Datum: the arm's pivot; s runs to the wheel, t upward.
- One side of a swinging arm that presses a 120 mm wheel on a pipe's crown with 2 kN, shared with a second plate. In use the arm stands at 33° and the pipe's radius is 178 mm.
- Its inner face lies 50 mm from the wheel's mid-plane.
- Pivot: a 25 x 42 x 9 mm bearing, outer side 12 mm from the inner face. It must slide endways, as the other plate locates the arm.
- M8 screws join it to shafts at (161.2, 0), (80, -12) and (-44, -106). The first is the axle, which moves 3 mm outward to tension a chain. The last takes half of a cylinder's 2.4 kN.
- Axle keeper: M8 screw at (136, -5).
- Top cover at t = 44: M5 at s = -32 and 102. Belly guard below t = -30: M5 at s = 46 and 98.
- 40 a year.

I cut this from 12 mm S235 by laser, then bore the bearing seat and tap the edges. The bearing sets the thickness: a seat 9.5 mm deep leaves a 2.5 mm lip and 0.5 mm of end play behind the ring. The seat is 42.02 mm, so the ring slides. Strength isn't critical. The wheel's 1 kN share at 136 mm puts less than 25 MPa on the section through the seat.

The body fills the space between the two covers, with a lug down to the cylinder's pin. The axle gets a 9 mm slot with 3 mm of travel; the other shafts get round holes.

The wheel end has corners of 25 mm radius. This plate's outer face is 62 mm off centre, where the pipe wall is already 11 mm lower than at the crown. A square corner would touch it; the rounded one clears by about 5 mm.

CAD program (FreeCAD, mm):

```python
"""Far arm plate."""

import math
import FreeCAD as App
import Part
from FreeCAD import Vector

GRIP = 0.02  # a pressed bearing seat is this much under the ring's size (N7), a sliding one, as here, this much over
COARSE = {4: 0.7, 5: 0.8, 6: 1.0, 8: 1.25, 10: 1.5, 12: 1.75}
CLEAR = {4: 4.5, 5: 5.5, 6: 6.6, 8: 9, 10: 11, 12: 13}
WHEEL_S = 161.2
ARM_END = 192
ARM_TOP = 44
ARM_BOTTOM = -30
ARM_T = 12
TAKE_UP = 3  # the axle slides in a slot, to take up its chain; the motor does so on the other plate only
STAY_AT, KEEPER_AT, LIFT_AT = (80, -12), (136, -5), (-44, -106)
ARM_COVER_S = (-45, 114)
ARM_COVER_SCREWS = (-32, 102)
BELLY_SCREWS = (46, 98)
PIVOT_BEARING_D = 42
PIVOT_BEARING_W = 9
PIVOT_LIP = 38
END_PLAY = 0.5
LEAD_IN = 0.5


def sin(a):
    return math.sin(math.radians(a))


def cos(a):
    return math.cos(math.radians(a))


def taut_outline(circles):
    """The outline drawn taut round (x, y, radius), listed anticlockwise; radius 0 is a corner."""
    pairs = list(zip(circles, circles[1:] + circles[:1]))
    normals = [math.degrees(math.atan2(b[1] - a[1], b[0] - a[0]) - math.acos((a[2] - b[2]) / math.dist(a[:2], b[:2])))
               for a, b in pairs]

    def rim(c, angle):
        return Vector(c[0] + c[2] * cos(angle), c[1] + c[2] * sin(angle), 0)

    edges = []
    for k, (a, b) in enumerate(pairs):
        if a[2]:
            start, sweep = normals[k - 1], (normals[k] - normals[k - 1]) % 360
            edges.append(Part.Arc(rim(a, start), rim(a, start + sweep / 2), rim(a, normals[k])).toShape())
        edges.append(Part.LineSegment(rim(a, normals[k]), rim(b, normals[k])).toShape())
    return Part.Face(Part.Wire(edges))


def drilled(at, into, d, depth):
    return Part.makeCylinder(d / 2, depth, at, into)


def countersunk(at, into, d, mouth):
    return Part.makeCone(mouth / 2, d / 2, (mouth - d) / 2, at, into)


def tapped(at, into, size, depth):
    """A blind thread, with its core hole 2 pitches deeper."""
    return [drilled(at, into, size, depth),
            drilled(at, into, round(size - COARSE[size], 1), depth + 2 * COARSE[size])]


CROSS_SHAFTS = [(WHEEL_S, 0), STAY_AT, LIFT_AT]
ARM_COVER_TAP = 10
SLIDING_SEAT = (PIVOT_BEARING_D + GRIP, PIVOT_BEARING_W + END_PLAY)


def bearing_seat(at, into, d, depth):
    return [drilled(at, into, d, depth), countersunk(at, into, d, d + 2 * LEAD_IN)]


def take_up(at, d, toward):
    """A hole that is drawn out along the arm."""
    return taut_outline([(*at, d / 2), (at[0] + toward * TAKE_UP, at[1], d / 2)])


UP, DOWN = Vector(0, 0, 1), Vector(0, 0, -1)

front = ARM_COVER_S[0]
arm = taut_outline([(front + 5, ARM_BOTTOM + 5, 5), (ARM_END - 25, ARM_BOTTOM + 25, 25), (ARM_END - 25, ARM_TOP - 25, 25), (front + 5, ARM_TOP - 5, 5)])
leg = taut_outline([(*LIFT_AT, 16), (30, -10, 10), (front + 10, -10, 10)])
plate = arm.extrude(UP * ARM_T).fuse(leg.extrude(UP * ARM_T)).removeSplitter()

holes = [drilled(Vector(0, 0, 0), UP, PIVOT_LIP, ARM_T)]
holes.append(take_up(CROSS_SHAFTS[0], CLEAR[8], 1).extrude(UP * ARM_T))
holes += [drilled(Vector(x, y, 0), UP, CLEAR[8], ARM_T) for x, y in CROSS_SHAFTS[1:]]
holes.append(drilled(Vector(*KEEPER_AT, 0), UP, 8, ARM_T))
holes += bearing_seat(Vector(0, 0, ARM_T), DOWN, *SLIDING_SEAT)
for s in ARM_COVER_SCREWS:
    holes += tapped(Vector(s, ARM_TOP, ARM_T / 2), Vector(0, -1, 0), 5, ARM_COVER_TAP)
for s in BELLY_SCREWS:
    holes += tapped(Vector(s, ARM_BOTTOM, ARM_T / 2), Vector(0, 1, 0), 5, ARM_COVER_TAP)

for hole in holes:
    plate = plate.cut(hole)

result = plate.removeSplitter()
Part.show(result)
```
